- One of four rests under the edge of a 300 mm wafer on a robot hand. 300 a year.
- Datum: a point on the base plate's seat; x forward, y left, z up.
- Wafer when gripped: centre at (174, -44), underside at z 3.75. This rest touches it at (30.6, -0.1). Wafers arrive up to 4 mm further back and are then pushed forward.
- Only the wafer's edge may be touched, and its charge must drain slowly into the plate.
- The plate ends at about x 23; nothing may reach below z 0 beyond it.
- The plate is anodised, which insulates, but its two M2 threads for this rest, at (4, 0) and (15, 0), are bare.
- Neighbours: a ceramic blade at y -4, a roller's rim at y 4.6, a housing wall at x -2.
- A moving arm sweeps over x 10 to 25, with its underside at z 6.5.
- Load: 0.6 N on a 1 g lift. Wafers up to 80 °C.

Static-dissipative PEEK drains charge slowly, is kind to silicon and stands 80 °C. The rest is milled from plate, and its two M2 screws carry the charge on into the base plate.

It is a bar of 33.5 x 6 mm, which leaves 1 mm to the blade and 1.6 mm to the roller. The front 10 mm overhang the plate to reach the wafer; with 0.6 N there the stress is negligible.

The top at the front is a ramp, rising 3° away from the wafer's centre, so only the edge touches. From the contact point it climbs 0.35 mm to the full height of 4.1 mm. That takes 0.35 / tan 3° = 6.7 mm, more than the 4 mm by which a wafer may lie back.

The rear 19 mm are lowered to 3.6 mm for the screws. Their 2 mm heads then end at 5.6 mm, 0.9 mm under the moving arm. At full height only 0.4 mm would remain.

CAD program (build123d, mm):

```python
"""Left support. It stands beside the blade's root; its screws lead the wafer's static charge into the base plate."""

from build123d import *

CLEAR = {1.6: 1.8, 2: 2.2, 2.5: 2.9, 3: 3.4, 4: 4.5}
WAFER_R = 150
WAFER_X = 270  # its centre when gripped
SEAT = 9  # level of the base plate's seat
BLADE_T = 2.5
BLADE_TOP = SEAT + BLADE_T
RAMP_SLOPE = 3  # degrees
WAFER_Z = BLADE_TOP + 1.25  # sag takes 0.33 of this at rest and 0.66 on a lift of 1 g, a film on the blade 0.1; the rest is for bow and warp
SUPPORT_ANGLE = 163
FINGER_R = 1
SUPPORT_X, SUPPORT_L, SUPPORT_W, SUPPORT_H, SUPPORT_HOLES = 96, 33.5, 6, 4.1, (4, 15)
SUPPORT_FOOT_L, SUPPORT_FOOT_H = 19, 3.6  # lower, so that the moving arm passes over its screws
SUPPORT_Y = 44
SUPPORT_AT = (SUPPORT_X, SUPPORT_Y, SEAT)  # the datum and this program's origin, counted from the hand's wrist, as are WAFER_X, WAFER_Z and SEAT
FORWARD = (Align.MIN, Align.CENTER, Align.MIN)


def ramp_plane(angle, origin):
    """The ramp of a piece that stands at origin: it passes under the gripped wafer's edge at that angle, and its x runs up the slope."""
    return Plane(Pos(Vector(WAFER_X, 0, WAFER_Z) - origin) * Rot(Z=angle) * Pos(WAFER_R) * Rot(Y=-RAMP_SLOPE))


def support_outline():
    with BuildSketch() as plan:
        RectangleRounded(SUPPORT_L, SUPPORT_W, FINGER_R, align=(Align.MIN, Align.CENTER))
    return plan.sketch


with BuildPart() as support:
    extrude(support_outline(), amount=SUPPORT_H)
    split(bisect_by=ramp_plane(SUPPORT_ANGLE, SUPPORT_AT), keep=Keep.BOTTOM)
    with Locations((0, 0, SUPPORT_FOOT_H)):
        Box(SUPPORT_FOOT_L, SUPPORT_W, SUPPORT_H, align=FORWARD, mode=Mode.SUBTRACT)
    with Locations(*[(x, 0) for x in SUPPORT_HOLES]):
        Hole(CLEAR[2] / 2)

result = support.part
```
